- 3,000 a year, for the valve that limits the vacuum in a dry pump. The disc shuts off room air until the vacuum pulls it from its seat.
- Datum: the seat's plane; plus is toward the room.
- Seat: a flat ring, 22 mm inside and 24 mm outside. Its 22 mm bore runs up to +22 mm, and a 6 mm guide bore follows from there to +55 mm.
- Spring: 25 mm outside, 1.7 mm wire, closed ends. Its end must bear at −2.5 mm, because that sets its load: 11 to 38 N by the setting, and 5.6 N more at full lift.
- The disc lifts up to 3 mm toward minus and must come back square to the seat.
- Air leaves round its edge, inside a 33.5 mm bore.
- It may bleed for hours in dry, dusty air at 5 to 40 °C, without oil.

The disc must land flat every time, so it needs a guide as well as a sealing face. I turn both in one piece from brass C360, which does not rust in the air that it admits. Face and stem lie on the same side and can be cut in one set-up, which keeps them square.

- **Stem:** 5.92 mm in the 6 mm bore, so 0.04 mm a side. At 38 mm long it has 15.5 mm in the guide when shut and 12.5 mm at full lift.
- **Plate:** 24.5 mm across, 0.25 mm beyond the seat all round. That leaves 4.5 mm to the bore for air.
- **Thickness:** 2.5 mm, which puts the spring's end where its load is right. The spring pushes on a mean diameter of 23.3 mm, almost straight under the seat's 23 mm, so the plate hardly bends.
- **Pilot:** 21 mm across and 2 mm long, inside the spring's 21.6 mm, to keep it central.

The part in CadQuery (millimetres):

```python
"""Valve disc."""

import cadquery as cq

STEM_D = 6
POPPET_D, POPPET_T, SPRING_D, SPRING_WIRE = 24.5, 2.5, 25, 1.7

STEM, STEM_L, PILOT_D = STEM_D - 0.08, 38, SPRING_D - 2 * SPRING_WIRE - 0.6

r, stem = PILOT_D / 2, STEM / 2
disc = (
    cq.Workplane("XZ")
    .polyline([
        (0, -POPPET_T - 2),
        (r, -POPPET_T - 2),
        (r, -POPPET_T),
        (POPPET_D / 2, -POPPET_T),
        (POPPET_D / 2, 0),
        (stem, 0),
        (stem, STEM_L - 0.5),
        (stem - 0.5, STEM_L),
        (0, STEM_L),
    ])
    .close()
    .revolve(360, (0, 0, 0), (0, 1, 0))
)

result = disc
```
